- Holds a small gear motor in line with the feed screw of a portable roughness tester.
- Datum: the motor's axis and its front mounting face, in mm.
- Motor: face 12 wide x 10 high, centring boss 4 diameter x 0.8, shaft 3, and two M1.6 threads 9 apart on the horizontal centre line, only 1.5 deep.
- Frame: an upright wall 6.5 to one side of the axis. Along its foot runs a ledge 1.4 wide, 5.2 below the axis. The wall has two holes for M1.6 screws put in from outside, 3.4 above and below the axis and 2 in front of the motor's face.
- Room: a circuit board 6.3 to the other side, a cover 5.5 above the axis, and a rotating coupling 8 in diameter that ends 6 in front of the motor's face.
- Load: torque up to 24 N mm, no thrust.
- Quantity: 1,500 a year.

The motor is held from its front and the frame from the side, so the bracket is a small block with holes in two directions. Outline, seat and groove are milled in 6061 from the front in one set-up, which keeps seat and foot true to each other. Then the back is faced, and the side threads are tapped in a jig.

The foot lies 5.2 mm below the axis and stands on the frame's ledge, which sets the motor's height. A reamed 4.02 mm seat centres the boss.

The block is 4 mm thick, so that the M1.6 threads in its side have 1.2 mm of metal in front and behind. The motor's own screws want less: a groove 3.5 mm high and 2.4 mm deep leaves a 1.6 mm web under their heads. A 3 mm screw then reaches 1.4 mm into the motor's 1.5 mm threads, and its head stays below the front face, away from the coupling.

The loads are small. The side screws are 6.8 mm apart and see 24/6.8 = 3.5 N each from the torque.

The part in FreeCAD (millimetres):

```python
"""Motor bracket. Its origin lies in its front face, on the motor's axis."""

import math
import FreeCAD as App
import Part
from FreeCAD import Vector

MID_Z = 14.8
SPINE_Y = 6.5
FEED_Z = 20
BRACKET_T = 4
BRACKET_WEB = 1.6
BRACKET_SCREW_Z = 3.4
HEAD_ROOM = 3.5
BRACKET_H, BRACKET_SEAT = 2 * (FEED_Z - MID_Z), 4.02  # it stands on a milled ledge of the frame, and a reamed seat centres the motor's boss
MOTOR_W = 12
MOTOR_HOLES = 9
COARSE = {1.6: 0.35, 2: 0.4, 2.5: 0.45, 3: 0.5}  # ISO 261 pitches
FINE, FINE_CLEAR, FINE_DEEP = 1.6, 1.8, 4  # M1.6, its clearance hole and the depth of its blind threads


def tan(degrees):
    return math.tan(math.radians(degrees))


def both(half):
    return -half, half


def block(x, y, z):
    """A box between two limits on each axis."""
    return Part.makeBox(x[1] - x[0], y[1] - y[0], z[1] - z[0], Vector(x[0], y[0], z[0]))


def bore(shape, d, start, way, depth):
    return shape.cut(Part.makeCylinder(d / 2, depth, start, way))


def drilled(shape, d, start, way, depth):
    """A blind hole that ends in the drill's point."""
    shape = bore(shape, d, start, way, depth)
    return shape.cut(Part.makeCone(d / 2, 0, d / 2 / tan(59), start + way * depth, way))


def tapped(shape, d, start, way, depth):
    """A blind thread, drilled two pitches deeper."""
    shape = bore(shape, d, start, way, depth)
    return drilled(shape, d - COARSE[d], start, way, depth + 2 * COARSE[d])


bracket = block((0, BRACKET_T), (-MOTOR_W / 2, SPINE_Y), both(BRACKET_H / 2))
bracket = bracket.cut(block((0, BRACKET_T - BRACKET_WEB), both(SPINE_Y), both(HEAD_ROOM / 2)))  # room for the screws' heads
bracket = bore(bracket, BRACKET_SEAT, Vector(0, 0, 0), Vector(1, 0, 0), BRACKET_T)
for y in both(MOTOR_HOLES / 2):
    bracket = bore(bracket, FINE_CLEAR, Vector(0, y, 0), Vector(1, 0, 0), BRACKET_T)
for z in both(BRACKET_SCREW_Z):
    bracket = tapped(bracket, FINE, Vector(BRACKET_T / 2, SPINE_Y, z), Vector(0, -1, 0), FINE_DEEP)

result = bracket.removeSplitter()
Part.show(result)
```
